Two crossed levers of a tile nipper, 60,000 tools a year, are joined by this pivot, which must be fast in one and let the other swing 25° with 0.04 to 0.10 mm of play on the diameter. With z measured from their joint face, the swinging lever fills z 0 to 6 (±0.025 mm) with a 7 mm hole countersunk to 7.4 mm at both faces, and the fixed one fills z −9.5 to 0 with a 5.5 mm hole countersunk to 5.9 mm at both faces; the flat seat on the outer face reaches only about 6 mm from the axis on the swinging lever and just over 5 mm on the fixed one. The joint carries 2,209 N across the axis, and the bite that causes it is centred at z 7, so it also tries to tip the levers apart.

The pivot has to be set permanently without clamping the swinging lever, so I step it at the joint face. A 6.94 mm journal, 6.05 mm long, leaves 0.06 mm of running play and 0.05 mm of end play. The 5.5 mm stem is knurled and pressed into the fixed lever up to the shoulder. Outside the countersink that shoulder has a land of 10.5 mm², which takes the setting force.

The 11.5 mm head and the 10 mm spun tail both stay on the flat seats and hold the levers together against tipping.

Mean shear in the stem is 2,209 / 23.8 mm² = 93 MPa. Bending at the step is the harder case, so the inside corners have 0.2 mm radii and the step is skin-hardened. The tail stays soft for spinning.

Boron steel 23MnB4 suits this: it heads cold from wire and hardens well. Journal, shoulder and the head's underside are then ground together, which holds the journal's length to ±0.01 mm.

CAD program (CadQuery, mm):

```python
"""Rivet, drawn as set, with its tail spun. Its knurled stem is pressed into the fixed back lever up to the shoulder, so that setting it leaves the swinging front lever free."""

import cadquery as cq

PLATE = 6
BACK_PLATE = 9.5
HEAD_D, HEAD_RIM, HEAD_H, HEAD_R = 11.5, 1.8, 2.6, 0.6
BORE_D = 7
TAIL_D = 5.5
PLAY, END_PLAY = 0.06, 0.05  # of the front lever, whose honed hole runs on the ground journal
SET_D, SET_RIM, SET_H, NECK_R = 10, 1.6, 2.4, 0.2  # the spun head, and the radius in each inside corner

under, journal, tail = PLATE + END_PLAY, (BORE_D - PLAY) / 2, TAIL_D / 2
head_rim, set_rim = (HEAD_D / 2, under + HEAD_RIM), (SET_D / 2, -BACK_PLATE - SET_RIM)


def dome_radius(diameter, rise):
    return ((diameter / 2) ** 2 + rise**2) / (2 * rise)


rivet = (
    cq.Workplane("XZ")
    .moveTo(0, -BACK_PLATE - SET_H)
    .radiusArc(set_rim, -dome_radius(SET_D, SET_H - SET_RIM))
    .lineTo(SET_D / 2, -BACK_PLATE)
    .lineTo(tail, -BACK_PLATE)
    .lineTo(tail, 0)
    .lineTo(journal, 0)
    .lineTo(journal, under)
    .lineTo(HEAD_D / 2, under)
    .lineTo(*head_rim)
    .radiusArc((0, under + HEAD_H), -dome_radius(HEAD_D, HEAD_H - HEAD_RIM))
    .close()
    .revolve(360, (0, 0, 0), (0, 1, 0))
)
for radius, corners in ((HEAD_R, [head_rim, set_rim]), (NECK_R, [(journal, under), (tail, 0), (tail, -BACK_PLATE)])):
    rivet = (
        rivet.edges("%CIRCLE")
        .filter(lambda e: any(abs(e.radius() - r) < 1e-3 and abs(e.Center().z - z) < 1e-3 for r, z in corners))
        .fillet(radius)
    )

result = rivet
```
